A rover's flat lid has cut-out windows that must be closed against splashes and dust from below, while status lights stay visible. Take x forward and y left from the body's centre. The windows span x -208 to 118 and reach y ±188. Their foremost tips are at x 118, y ±116; between y ±84 they stop at x 102. Under the lid's front edge lies a rail 2 mm below the lid, with 9 mm spacer rings at x 116, y ±45 and ±170, and a gasket from x 123. A side gasket begins at y ±204. Screw heads 5.7 mm across hang from the lid at x -143 and -223, y ±192. The cover carries no load. One is needed a year.

One sheet closes all the windows, so there is a single piece to glue and no row of small panes. I use smoked polycarbonate, which lets light through and survives knocks. It is 1 mm thick, half the gap above the rail.

CNC routing suits a single flat piece whose edge has to dodge its neighbours; a laser would char and yellow polycarbonate. The front edge stops at x 108 in the middle, 3.5 mm short of the inner spacers. Two ears run on to x 122 to cover the foremost window tips with 4 mm of glue land, and end 1 mm before the gasket. The sides reach y ±198, 6 mm inside the side gasket. Toward the rear they step in to y ±176, which clears the hanging screw heads by 13 mm. Corners are rounded to 4 mm.

The part in FreeCAD (millimetres):

```python
"""Lid liner."""

import FreeCAD as App
import Part
from FreeCAD import Vector

LINER_T = 1


def slab(corners, z0, z1):
    """Extrudes a list of corners from z0 to z1."""
    points = [Vector(x, y, z0) for x, y in corners]
    face = Part.Face(Part.makePolygon(points + points[:1]))
    return face.extrude(Vector(0, 0, z1 - z0))


def rounded(plate, radius):
    """Rounds the upright edges of a plate."""
    height = plate.BoundBox.ZLength
    upright = [e for e in plate.Edges if e.BoundBox.ZLength > height / 2]
    return plate.makeFillet(radius, upright)


def make_lid_liner():
    half = [(108, 84), (122, 84), (122, 143), (20, 198), (-110, 198), (-135, 176), (-222, 176)]
    # smoked, under the lid's windows
    return rounded(slab([*half, *[(x, -y) for x, y in reversed(half)]], 0, LINER_T), 4)


result = make_lid_liner()
Part.show(result)
```
